- Turns with a tail rotor at 6,800 rpm and pushes two links that change its blades' pitch.
- Datum: shaft axis, and the outboard face of a ball bearing on the sliding sleeve. Outboard is positive, in mm.
- Sleeve: 12.01 diameter from the bearing out to +21. The yoke must not turn or creep on it.
- The bearing's inner ring has to be held against the sleeve's shoulder. That ring is 14.9 across; a standing part with an 18 bore surrounds the space just outboard of it.
- Links swing on M4 shoulder screws at +17, opposite each other: 20 to either side of the axis, their bearing faces 13 off it, screw axes square to that offset.
- Force: up to 177 N a link, along the shaft.
- Spray and dust. 300 a year.

At 6,800 rpm balance comes first, so the yoke looks the same after half a turn: two arms, one each side, in a flat Z. It is milled from 7075-T73.

The arms are 8 mm thick and 11 mm wide. A link pulls 8 mm beyond the inner corner, so 177 × 8 / 117 gives 12 MPa. The link's middle also lies 4 mm outside its bearing face, 9.5 mm from the middle of the arm. That twist adds 177 × 9.5 / 159 = 11 MPa of shear, which makes 22 MPa in all. The width is there for the thread, which runs the full 11 mm.

A 14.6 mm boss reaches 17 mm inboard and presses on the bearing's inner ring alone. It also clears the 18 mm bore by 1.7 mm all round. The bore is 11.96 mm, a 0.05 mm press on the sleeve along 21 mm, which holds the yoke without a screw to unbalance it. The boss's wall is only 1.3 mm. The press stretches it to at most 0.05 / 12 × 71,000 = 300 MPa, and to less in truth, as the sleeve gives too. 7075-T73 yields only at about 400 MPa. The temper is chosen for the spray: this pull is lasting, and the stronger T6 can then crack across its grain from about 50 MPa, which would split the boss and loosen the yoke. T73 resists such cracks up to about 300 MPa.

The model, in CadQuery:

```python
"""Pitch yoke, of 7075-T73. Its origin lies on the shaft axis at +17, level with the link screws; z points outboard."""

import cadquery as cq

RING_Y = 52
YOKE_Y = 70
TAIL_BALL = (20, 17)

x, y = TAIL_BALL[0], TAIL_BALL[1] - 4

yoke = (
    cq.Workplane("XY")
    .polyline([(x + 5, y), (-9, y), (-12, -2), (-x - 5, -2), (-x - 5, -y), (9, -y), (12, 2), (x + 5, 2)])
    .close()
    .extrude(4, both=True)
)
yoke = yoke.edges("|Z").filter(lambda e: 10 < abs(e.Center().x) < 15).fillet(5)
yoke = yoke.edges("|Z").filter(lambda e: abs(e.Center().x) < 10).fillet(6)

yoke = yoke.union(cq.Workplane("XY").circle(14.6 / 2).extrude(-(YOKE_Y - RING_Y - 1)))
yoke = yoke.cut(cq.Workplane("XY", origin=(0, 0, 4)).circle(11.96 / 2).extrude(-(YOKE_Y - RING_Y + 3)))
yoke = yoke.cut(cq.Workplane("XZ").pushPoints([(-x, 0), (x, 0)]).circle(4 / 2).extrude(y, both=True))

result = yoke
```
